Laser cutting heads soil their protective glass, so an operator must pull it out and change it without opening the optics. The glass is 37 mm across and 7 mm thick, and a sprung seal of 31 × 37.3 mm, 2.8 mm high when free, lies under it. The carrier slides into a slot 62 mm wide and 18 mm high, with 8 mm rounded corners and a 1 mm chamfer round its mouth. The beam's bore, 30 mm across, runs through the slot's floor and ceiling. Measured from the beam axis, the slot's mouth is 65 mm in front and its end 24 mm behind. Two M4 threads lie in the front face, 38 mm to each side at half height. Nitrogen at 20 bar pushes upward on the glass, and the beam needs 25 mm. There are two in each head, 800 a year.

Gas at 20 bar lifts the glass with about 2.2 kN, so I put a solid ledge above it and the seal below. The pressure then presses the glass home. The ledge is 8.5 mm thick round a 30 mm opening, and bears on the glass at about 6 MPa.

The drawer is milled from 6061 plate to 17.8 mm, which leaves 0.2 mm of sliding room. Its tongue is 44 mm wide, since only 46 mm of the slot is flat between the rounded corners. Beside the 37.2 mm glass recess, 3.4 mm of wall remain.

The recess is 9.3 mm deep. With 7 mm of glass, 2.5 mm is left down to the slot's floor, which squeezes the seal by 0.3 mm. A front bar, 88 mm wide and 15 mm thick, stops against the face beside the slot, serves as a grip and takes the two screws. Their 7 mm heads reach 41.5 mm from the middle, so I round the bar's two front corners to only 2 mm, which keeps its front flat to 42 mm. A 4 mm rounding would start at 40 mm and take away about a quarter of each head's seat. The part is tumbled and anodised black.

The model, in CadQuery:

```python
"""Window drawer, drawn upside down: x runs forward from the beam axis, and z runs down from the drawer's top face, which the gas presses against the slot's ceiling."""

import cadquery as cq

CLEARANCE = {3: 3.4, 4: 4.5, 5: 5.5, 6: 6.6, 8: 9, 10: 11, 12: 13.5, 16: 18.5}
CENTRE = [(0, 0)]

BODY_FRONT = 65
WINDOW_D = 37
WINDOW_T = 7
APERTURE = 30
WINDOW_RING_WIDTH = 2.5  # at its fitted height: it is pressed in behind the glass, slides on the slot's floor, and is spread by the gas
DRAWER_SLOT = (62, 18)
DRAWER_T = 17.8
DRAWER_FRONT = 80
# corners with a third number are rounded
DRAWER_OUTLINE = [
    (-23, -22, 4),
    (BODY_FRONT - 9, -22),
    (BODY_FRONT - 9, -17, 4.2),
    (BODY_FRONT, -17, 4.2),
    (BODY_FRONT, -44, 1),
    (DRAWER_FRONT, -44, 2),
    (DRAWER_FRONT, 44, 2),
    (BODY_FRONT, 44, 1),
    (BODY_FRONT, 17, 4.2),
    (BODY_FRONT - 9, 17, 4.2),
    (BODY_FRONT - 9, 22),
    (-23, 22, 4),
]  # the front corners' small rounding leaves the screws' heads a full seat
WINDOW_SEAT = DRAWER_SLOT[1] - WINDOW_T - WINDOW_RING_WIDTH  # the seat lies above the glass, and the ring on the side of the gas
DRAWER_BOLT_D = 4
DRAWER_BOLTS = [(-38, 9), (38, 9)]

drawer = cq.Workplane("XY").polyline([corner[:2] for corner in DRAWER_OUTLINE]).close().extrude(DRAWER_T)
for x, y, *rounding in DRAWER_OUTLINE:
    if rounding:
        drawer = drawer.edges(cq.selectors.NearestToPointSelector((x, y, DRAWER_T / 2))).fillet(rounding[0])

# aperture and window seat
drawer = (
    drawer.copyWorkplane(cq.Workplane("XY", origin=(0, 0, DRAWER_T)))
    .pushPoints(CENTRE)
    .cboreHole(APERTURE, WINDOW_D + 0.2, DRAWER_T - WINDOW_SEAT)
)

# screw holes through the front plate
drawer = (
    drawer.copyWorkplane(cq.Workplane("YZ", origin=(DRAWER_FRONT, 0, 0)))
    .pushPoints(DRAWER_BOLTS)
    .hole(CLEARANCE[DRAWER_BOLT_D], DRAWER_FRONT - BODY_FRONT + 1)
)

result = drawer
```
